Play and elastic give take about 1.2 mm of the travel that closes a breaker pole, and differ from pole to pole, so a fitter must be able to shift the link pin in its lug. The lug is 12 thick with a 15 mm bore and an M6 set screw that points at the bore's axis at mid-thickness, from 45 degrees above level; the pin is 10 in diameter, starts 0.75 above that axis on the side away from the screw, and must be able to go 2.2 down or 0.7 up, while the links on either side of the lug leave 15.4 between them. The closed contacts load the pin with 2.2 kN, the setting must hold through every operation, and each breaker has three poles, or 1,800 a year.

A round plug with an off-centre hole gives a continuous setting in very little room. The pin's hole lies 1.5 off the axis, so turning the plug moves the pin by up to 2.25 down and 0.75 up from its start, which covers what is asked.

The barrel is 14.97 in diameter, 0.03 under the bore. Its wall is only 1 mm at the thin side, but the lug backs it there. A throw of 2 would leave half of that. The plug must be turned with the pin on the side away from the set screw, which then meets 3 mm of wall at the start and never less than 1.5; turned the other way, the screw would press the thin side onto the pin.

A hexagon 18 across flats, 3 thick, stands outside the lug for a thin spanner, under 3, as the links leave no room for an ordinary one, and stops the plug from passing through. Overall it is 15 long, which leaves 0.4 between the links.

At worst the load tries to turn the plug with 2.2 kN x 1.5 mm = 3.3 N m, and the set screw bears on the barrel to resist it. C45 steel is hard enough for that screw and for the pin. The plug is turned from bar, then drilled and reamed off centre in a jig and zinc-plated.

CAD program (CadQuery, mm):

```python
"""Wipe eccentric. Carries the link's pin in the lug, and gives a pole up to 2.2 more or 0.7 less travel, where play and give take 1.2.
It is turned until, with the breaker closed and latched, the nuts that stop the main contacts when it is open stand 2.2 off the bar they rest on, and is locked by the lug's set screw.
The barrel's free end is at z = 0, on the bore's axis. The pin's hole lies on x, which at the start points 30 degrees above level."""

import math

import cadquery as cq

RUN = 0.06
ECCENTRIC_D = 15
ECCENTRIC_THROW = 1.5
ECCENTRIC_FLATS = 18
LUG_T = 12
CRANK_T = 15
PIN_D = 10

shaft = (
    cq.Workplane("XY")
    .circle((ECCENTRIC_D - RUN / 2) / 2)
    .extrude(LUG_T)
    .faces("<Z")
    .edges()
    .chamfer(0.3)
)

hexagon = (
    cq.Workplane("XY", origin=(0, 0, LUG_T))
    .polygon(6, ECCENTRIC_FLATS / math.cos(math.pi / 6))
    .extrude(CRANK_T - LUG_T)
)

pin_hole = cq.Workplane("XY").center(ECCENTRIC_THROW, 0).circle(PIN_D / 2).extrude(CRANK_T)

result = shaft.union(hexagon).cut(pin_hole)
```
